This cross member ties the front of a shelf-carrying robot's welded frame together, 400 a year, between two swivelling casters. Measured from the robot's centre plane, the wheel axle and the top of the 8 mm floor plate, it meets two side webs (outer faces at ±222, ending 243 ahead), two 6 mm cheeks (inner faces at ±296, ending 243 ahead, 56 high there) and floor slots of 40 by 6 at ±140, 246 ahead; it also carries an electronics tray on four rubber feet with M6 studs at ±196, 266 and 364 ahead, 81 up. Two roof props stand on it with M6 screws at ±42, 362 ahead, 81 up; a precharge unit sits on its front face with M4 screws 77 and 147 to the robot's right, 53 up; and an M5 screw 104 to the right, 54 up, earths the tray to bare metal on its rear face. Each pivot pin between web and cheek brings up to 2.9 kN, at most half of it at the cheek, uneven floors twist the frame, harnesses must pass fore and aft near the middle, and the casters swivel about ±250, 320 ahead, sweeping a 65 radius up to 45 high, with mounting plates from ±211 outward at 68 to 87.

One inverted channel, laser-cut and bent from 6 mm S235, does the tying and carries the tray on its top, 81 above the plate. It is 144 wide, so the caster wheels swing between its legs, and it stops at ±207, short of their mounting plates.

Only the inner leg runs on, to ±302, as wings 56 high that brace the cheeks. Half a pin's load on a wing gives 1.45 kN × 77 mm = 112 N m, or 36 MPa in a section of 6 by 56.

Twist is the harder case. The wings therefore leave the channel at 160 from the middle, well inside the web welds, with a 10 mm root radius and a 24 mm relief hole in the top. A sharp corner beside a weld would crack first.

Two tabs on the inner leg locate the bridge in the floor slots. Windows 30 high in both legs pass the harnesses, and a large opening in the top gives access.

The part in CadQuery (millimetres):

```python
"""Front bridge. x points ahead from a line 315 ahead of the wheel axle, y to the robot's left, and z up from the ground, 30 below the floor plate's top."""

import cadquery as cq

SIDES = (1, -1)  # the robot's left (+y in this part), then its right
FLOOR_Z = 30
FRAME_T, FRAME_BEND_R = 6, 8
TAB_L = 40
TAB_H = 5
BRIDGE_Y, BRIDGE_Z, BRIDGE_W, BRIDGE_L, BRIDGE_TAB_X, TUNNEL_Z, WING_Z = 315, 111, 144, 414, 140, 53, 86
WING_ROOT, WING_ROOT_R, WING_RELIEF_D = 160, 10, 24  # the wings leave the channel in radii, well short of the side webs' welds
CHEEK_X = 296
TRAY_MOUNTS = [(s * 196, y) for y in (-266, -364) for s in SIDES]
PROP_SCREWS = ((42, -362), (-42, -362))
PRECHARGE_X, PRECHARGE_Z, PRECHARGE_PITCH = -112, 83, 70  # on the front bridge
EARTH_X = -104
EARTH_Z = 84

FAR = 700
LEG = (BRIDGE_W - FRAME_T) / 2


def pocket(w, h, r):
    return cq.Sketch().rect(w, h).vertices().fillet(r)


def bridge(*lead_ways):
    """A channel across the robot, between two casters; +x is its outer leg. The inner leg runs on to brace the cheeks."""
    height = BRIDGE_Z - FLOOR_Z
    upright = (True, True, False)
    floor = cq.Workplane("XY", origin=(0, 0, FLOOR_Z))
    top = cq.Workplane("XY", origin=(0, 0, BRIDGE_Z - FRAME_T))
    flat = FRAME_T / 2 - LEG + FRAME_BEND_R

    inside = (
        floor.box(BRIDGE_W - 2 * FRAME_T, FAR, height - FRAME_T, centered=upright)
        .edges("|Y and >Z")
        .fillet(FRAME_BEND_R)
    )
    body = (
        floor.box(BRIDGE_W, BRIDGE_L, height, centered=upright)
        .edges("|Y and >Z")
        .fillet(FRAME_BEND_R + FRAME_T)
        .cut(inside)
    )

    wings = floor.center(-LEG, 0).box(FRAME_T, 2 * (CHEEK_X + FRAME_T), WING_Z - FLOOR_Z, centered=upright)
    tabs = (
        cq.Workplane("XY", origin=(0, 0, FLOOR_Z - TAB_H))
        .pushPoints([(-LEG, s * BRIDGE_TAB_X) for s in SIDES])
        .box(FRAME_T, TAB_L, TAB_H, centered=upright)
    )
    body = body.union(wings).union(tabs)

    above_wing = (
        cq.Workplane("XY")
        .box(FAR, FAR, FAR, centered=False)
        .edges("<Y and <Z")
        .fillet(WING_ROOT_R)
        .translate((flat - FAR, WING_ROOT, WING_Z))
    )
    reliefs = (
        top.pushPoints([(flat, s * (WING_ROOT + WING_RELIEF_D / 2)) for s in SIDES])
        .circle(WING_RELIEF_D / 2)
        .extrude(FRAME_T)
    )
    body = body.cut(above_wing).cut(above_wing.mirror("XZ")).cut(reliefs)

    body = body.cut(top.placeSketch(pocket(70, 310, 15)).extrude(FRAME_T))
    for y, w in lead_ways:
        body = body.cut(cq.Workplane("YZ", origin=(0, y, TUNNEL_Z)).placeSketch(pocket(w, 30, 12)).extrude(-FAR))
    return body.cut(cq.Workplane("YZ", origin=(0, 0, TUNNEL_Z)).placeSketch(pocket(330, 30, 12)).extrude(FAR))


def make_front_bridge():
    top_holes = (
        cq.Workplane("XY", origin=(0, 0, BRIDGE_Z - FRAME_T))
        .pushPoints([(-y - BRIDGE_Y, x) for x, y in (*TRAY_MOUNTS, *PROP_SCREWS)])
        .circle(6 / 2)
        .extrude(FRAME_T)
    )
    precharge_holes = (
        cq.Workplane("YZ")
        .pushPoints([(PRECHARGE_X + s * PRECHARGE_PITCH / 2, PRECHARGE_Z) for s in SIDES])
        .circle(4 / 2)
        .extrude(FAR)
    )
    earth_hole = cq.Workplane("YZ").center(EARTH_X, EARTH_Z).circle(5 / 2).extrude(-FAR)
    return bridge((0, 180)).cut(top_holes).cut(precharge_holes).cut(earth_hole)


result = make_front_bridge()
```
